Design the shaft on which the trip latch swings. It turns by 16° in two steel plates, each 4 mm thick with an 8.1 mm hole; their inner faces are 84 mm apart.

At mid-span it carries two latch plates, each 3 mm thick with a 12 mm bore. Between them run a 5 mm roller and a 5 mm hook, which need 0.2 mm of air on each side. So the latch plates' inner faces lie 2.7 mm to either side of the middle. Both must be fixed to the shaft; one goes on from each end.

At the peak of a 65 kA fault the roller is estimated to load the latch with 1.4 kN and the tripping half-shaft with 0.3 kN, so reckon with 1.7 kN at mid-span. The latch must swing lightly, or the breaker trips late. Pivots are greased for life. 1,200 a year, for 5,000 operations each.

The shaft has to be thick in the middle, where it bends, and thin at its ends, where friction counts. The 8 mm journals keep the friction's lever at 4 mm. Between them the shaft is 11.9 mm thick, and beside the latch plates the stress is 850 × 38.3 / 165 mm³ = 197 MPa. A plain 8 mm rod would see about 650 MPa, more than C45 carries as delivered. At 197 it needs no hardening.

A collar of 14 mm, 5.4 mm wide, sets the gap for roller and hook. On each side of it lies a seat of 12.04 mm, 3 mm wide, on which a latch plate is pressed up to the collar. The lands outside are 11.9 mm, so the plates slide freely until they reach their seats.

The journals' shoulders stand 83.6 mm apart and leave 0.2 mm of end play on each side. The shaft is symmetrical and can't be fitted the wrong way round. It is turned, and the seats and journals are ground.

The model, in build123d:

```python
"""Latch shaft."""

from math import dist
from build123d import *

PRESS = 0.04
PLAY = 0.2
MECH_W = 84
PLATE_T = 4
LINK_T = 5
LATCH_T = 3
AXES = {"x": Vector(1, 0, 0), "y": Vector(0, 1, 0), "z": Vector(0, 0, 1)}
VIEWS = {"x": Plane.YZ, "y": Plane.XZ, "z": Plane.XY}


def outline(corners):
    """A face through corners (u, v) or (u, v, radius)."""
    if sum(a[0] * b[1] - b[0] * a[1] for a, b in zip(corners, [*corners[1:], corners[0]])) < 0:
        corners = corners[::-1]
    with BuildSketch() as face:
        Polygon(*[c[:2] for c in corners], align=None)
        for radius in sorted({c[2] for c in corners if len(c) > 2}):
            spots = [c[:2] for c in corners if c[2:] == (radius,)]
            fillet([v for v in face.vertices() if any(dist((v.X, v.Y), s) < 1e-4 for s in spots)], radius)
    return face.sketch


def turned(axis, start, *lands, lead=0.3):
    """A turned shape about the axis, with a lead-in at both ends: each land is (diameter, where it ends)."""
    corners = [(start, 0)]
    for d, end in lands:
        corners += [(corners[-1][0], d / 2), (end, d / 2)]
    with BuildSketch(Plane((0, 0, 0), AXES[axis], VIEWS[axis].x_dir)) as section:
        add(outline([*corners, (end, 0)]))
        chamfer([v for v in section.vertices() if min(dist((v.X, v.Y), corners[k]) for k in (1, -1)) < 1e-4], lead)
    revolve(section.sketch, Axis((0, 0, 0), AXES[axis]))


inner, outer, collar = MECH_W / 2 - PLAY, MECH_W / 2 + PLATE_T, LINK_T / 2 + PLAY
seat = collar + LATCH_T
with BuildPart() as shaft:
    turned("x", -outer, (8, -inner), (11.9, -seat), (12 + PRESS, -collar), (14, collar), (12 + PRESS, seat), (11.9, inner), (8, outer))

result = shaft.part
```
